A cover is needed to keep dirt and fingers out of a gripper's greased guide, 3,000 a year, and it must come off for service without loose fasteners. Taking the middle of its rim as datum, with Z up, it stands on the housing, 68.2 by 37 mm, and encloses a guide head 66.1 by 34.4 mm and 28 mm high, whose ends step in to 64 mm below Z 9.2. A sensor groove with a 5 mm mouth runs up the middle of each end face of the housing and is open at the top. Along the head's top a groove runs from end to end, between lips 9 mm apart. Two jaws, 15 mm wide, come out through the cover's top: at that height they cover X 10.7 to 24.7 on each side when closed and 18.3 to 32.3 when open, below Z 30.1 they reach 10.2 mm further inward, and above Z 32.5 they reach out to 32.7 closed and 40.3 open, so the cover has to pass over them when it is fitted. Their outer faces have holes up to 5.6 mm wide there.

A thin box with built-in snaps suits injection moulding, and PA6 is tough enough to spring. The cap is 32 mm high, 0.5 mm below the jaws' overhang, so they ride out above its ends.

Each window runs from X 8.5 to 33.3 and is 16 mm wide. That lets the closed jaws through during fitting and leaves 1 mm at the end when they open. A barb on each 1.1 mm end wall catches 0.8 mm under the head's step. On the way down it springs out 0.45 mm over the jaws, then 0.8 mm over the head.

The barbs lie straight below the windows, so the mould closes on them through the openings and needs no slide. Walls have 0.5 degrees of draft, and four slim ribs centre the cap on the head. The gate sits in a shallow dimple in the middle of the top.

The model, in FreeCAD:

```python
"""Cap. Origin: middle of the rim, which lies on the body."""

import FreeCAD as App
import Part
from FreeCAD import Vector
from math import radians, sqrt, tan

BODY_Z = 59
HEAD_X = 66.1
HEAD_Y = 34.4
HEAD_TOP = 87
HEAD_CHAMFER = 0.8
CAP_X, CAP_Y, CAP_TOP, CAP_DRAFT, CAP_R = 68.8, 37.5, 91, 0.5, 0.5  # at its top
CAP_WALL, CAP_END_WALL, CAP_CORNER_R = 1.35, 1.1, 0.9
CAP_INSIDE_R, CAP_CEILING_R = 0.35, 0.3
WINDOW_IN, WINDOW_Y = 8.5, 16
DIMPLE_D, DIMPLE_DEPTH, GATE_D = 10.5, 0.3, 1.6
BARB_Y = 7.5  # bridges the jaws' holes, and passes between the head's lips
BARB_TOP, BARB_LAND, BARB_RAMP, BARB_TAPER = 68, 0.6, 4, 3  # a blade in the sensor groove prises a barb free
BARB_CATCH = 0.8  # under the ledge; it outlasts the swelling of polyamide
RIB_PITCH, RIB_W, RIB_Z = 44, 0.8, 76  # ribs that centre the cap on the head
CAP_H = CAP_TOP - BODY_Z
CAP_FLARE = 2 * CAP_H * tan(radians(CAP_DRAFT))
WINDOW_OUT = CAP_X / 2 - CAP_END_WALL
BARB_TIP = HEAD_X / 2 - BARB_CATCH
SIDES = (1, -1)


def polygon_face(points):
    """A flat face with these corners."""
    return Part.Face(Part.makePolygon(points + points[:1]))


def rounded_rectangle(length, width, r, z):
    """A wire round the z axis, at height z."""
    x, y = length / 2, width / 2
    d = r * (1 - sqrt(0.5))  # from the sides to the middle of a corner's arc
    return Part.Wire([edge.toShape() for edge in (
        Part.LineSegment(Vector(r - x, -y, z), Vector(x - r, -y, z)),
        Part.Arc(Vector(x - r, -y, z), Vector(x - d, d - y, z), Vector(x, r - y, z)),
        Part.LineSegment(Vector(x, r - y, z), Vector(x, y - r, z)),
        Part.Arc(Vector(x, y - r, z), Vector(x - d, y - d, z), Vector(x - r, y, z)),
        Part.LineSegment(Vector(x - r, y, z), Vector(r - x, y, z)),
        Part.Arc(Vector(r - x, y, z), Vector(d - x, y - d, z), Vector(-x, y - r, z)),
        Part.LineSegment(Vector(-x, y - r, z), Vector(-x, r - y, z)),
        Part.Arc(Vector(-x, r - y, z), Vector(d - x, d - y, z), Vector(r - x, -y, z)),
    )])


def drafted_block(length, width, r, height, top_r):
    """A block with drafted sides and a rounded top edge; length, width and r are at its bottom."""
    inset = height * tan(radians(CAP_DRAFT))
    block = Part.makeLoft([
        rounded_rectangle(length, width, r, 0),
        rounded_rectangle(length - 2 * inset, width - 2 * inset, r - inset, height),
    ], True, True)
    return block.makeFillet(top_r, [e for e in block.Edges if e.CenterOfMass.z > height - 0.01])


def barb_wedge():
    """The width of the barbs and of the strips above them, tapered for the mould's shut-off."""
    widen = 2 * tan(radians(BARB_TAPER))
    ceiling = CAP_H - CAP_WALL
    top_y = (BARB_Y + widen * (CAP_TOP - CAP_WALL - BARB_TOP)) / 2
    bottom_y = top_y - widen * ceiling / 2
    x = -CAP_X / 2
    return polygon_face([
        Vector(x, -bottom_y, 0), Vector(x, bottom_y, 0), Vector(x, top_y, ceiling), Vector(x, -top_y, ceiling),
    ]).extrude(Vector(CAP_X, 0, 0))


def cap_barbs():
    """A barb on each end wall, moulded through the window above it."""
    wedge, barb, ceiling, in_wall = barb_wedge(), BARB_TOP - BODY_Z, CAP_H - CAP_WALL, WINDOW_OUT + CAP_END_WALL / 2
    profile = [(WINDOW_OUT, ceiling), (WINDOW_OUT - (ceiling - barb) * tan(radians(CAP_DRAFT)), barb), (BARB_TIP, barb),
               (BARB_TIP, barb - BARB_LAND), (in_wall, barb - BARB_LAND - BARB_RAMP), (in_wall, ceiling)]
    barbs = []
    for side in SIDES:
        face = polygon_face([Vector(side * x, -BARB_Y, z) for x, z in profile])
        barbs.append(face.extrude(Vector(0, 2 * BARB_Y, 0)).common(wedge))
    return barbs


def cap_room():
    """The inside of the cap, up to its ceiling."""
    ceiling = CAP_H - CAP_WALL
    flare = 2 * ceiling * tan(radians(CAP_DRAFT))
    room = drafted_block(2 * WINDOW_OUT + flare, CAP_Y - 2 * CAP_WALL + flare, CAP_INSIDE_R + flare / 2,
                         ceiling, CAP_CEILING_R)
    # the end walls run straight up into the windows
    room = room.fuse(Part.makeBox(2 * WINDOW_OUT, WINDOW_Y, CAP_CEILING_R,
                                  Vector(-WINDOW_OUT, -WINDOW_Y / 2, ceiling - CAP_CEILING_R))).removeSplitter()
    # ribs that centre the cap: their crests touch the top of the head's sides
    crest = lambda z: (HEAD_Y / 2 + (HEAD_TOP - HEAD_CHAMFER - z) * tan(radians(CAP_DRAFT)), z - BODY_Z)
    profile = [crest(CAP_TOP), crest(RIB_Z), (CAP_Y / 2, RIB_Z - BODY_Z - BARB_RAMP), (CAP_Y / 2, CAP_H)]
    for end in SIDES:
        for side in SIDES:
            face = polygon_face([Vector(end * RIB_PITCH / 2 - RIB_W / 2, side * y, z) for y, z in profile])
            room = room.cut(face.extrude(Vector(RIB_W, 0, 0)))
    return room


room, barbs = cap_room(), cap_barbs()
cap = drafted_block(CAP_X + CAP_FLARE, CAP_Y + CAP_FLARE, CAP_CORNER_R, CAP_H, CAP_R)
cap = cap.cut(room)
for x in (WINDOW_IN, -WINDOW_OUT):
    cap = cap.cut(Part.makeBox(WINDOW_OUT - WINDOW_IN, WINDOW_Y, CAP_WALL, Vector(x, -WINDOW_Y / 2, CAP_H - CAP_WALL)))
cap = cap.multiFuse(barbs).removeSplitter()
# dimple round the gate
floor = Vector(0, 0, CAP_H - DIMPLE_DEPTH)
dimple = Part.makeCylinder(DIMPLE_D / 2, DIMPLE_DEPTH, floor).cut(Part.makeCylinder(GATE_D / 2, DIMPLE_DEPTH, floor))
cap = cap.cut(dimple)

result = cap.removeSplitter()
Part.show(result)
```
